I need a removable side for a toothed belt pulley, 240 a year. It keeps the belt from walking off outward and comes away when the belt is changed.

Take the pulley's outer face as datum. A spigot 50.9 mm in diameter stands 1.5 mm out of it, and round that are three M3 threads on a 57 mm circle, 120 degrees apart. The belt is 10 mm wide on a face of 11. Its back lies at a radius of 34.0 mm and the tips of its outer teeth at 35.2. The robot sometimes drives on those outer teeth, so on a flat floor nothing may reach past them. In a narrow round duct your part may meet the steel wall at about 45 degrees and carry a quarter of the robot, some 6 N. A tyre's side turns with it further out. Its lugs come to 1.5 mm from the face at a radius of 44 mm, but up to a radius of 34.5 it keeps 3.4 mm away, so stay inside that, screw heads included.

The outside diameter has a window of 1.2 mm in radius: above the belt's back at 34.0, below its teeth at 35.2. I take 34.5, so the ring overlaps the back by 0.5 mm and stays 0.7 mm clear of a flat floor.

The ring is turned from 6061, 1.5 mm thick, so it ends level with the spigot. Its 51 mm bore centres it there with 0.1 mm to spare. Three 3.4 mm holes take M3 button screws, whose heads are 1.65 mm high. That makes 3.15 mm in all, inside the 3.4.

On the belt's side the outer 0.7 mm of the rim leans away by 20 degrees, which leads a wandering belt back in. The other edge has a 0.5 mm bevel at 45 degrees, so in a narrow round duct the ring meets the wall with a flat and not with a sharp corner.

The model, in CadQuery:

```python
"""Pulley flange. The outer flange, which comes off for the belt; z = 0 faces the belt. On bare tracks in a narrow round duct, its bevel rolls on the wall."""

import math
import cadquery as cq

M3_CLEAR = 3.4
HOUSING_ANGLES = (90, 210, 330)
FLANGE_D, FLANGE_T, FLANGE_BEVEL = 69, 1.5, 0.5  # the rim stands 0.5 over the belt's back, and 0.7 under its outer teeth
FLARE_H, FLARE_ANGLE = 0.7, 20  # the rim leans away from the belt, and leads it in
FLARE_DEPTH = FLARE_H * math.tan(math.radians(FLARE_ANGLE))
FLANGE_BORE = 51
FLANGE_PCD = 57


def polar(d, angles):
    return [(d / 2 * math.cos(math.radians(a)), d / 2 * math.sin(math.radians(a))) for a in angles]


def turned(*points):
    """A turned piece, from its (radius, z) outline."""
    return cq.Workplane("XZ").polyline(points).close().revolve(360, (0, 0), (0, 1))


bore, rim = FLANGE_BORE / 2, FLANGE_D / 2
flange = turned((bore, 0), (rim - FLARE_H, 0), (rim, FLARE_DEPTH), (rim, FLANGE_T - FLANGE_BEVEL), (rim - FLANGE_BEVEL, FLANGE_T), (bore, FLANGE_T))
holes = cq.Workplane("XY").pushPoints(polar(FLANGE_PCD, HOUSING_ANGLES)).circle(M3_CLEAR / 2).extrude(FLANGE_T)

result = flange.cut(holes)
```
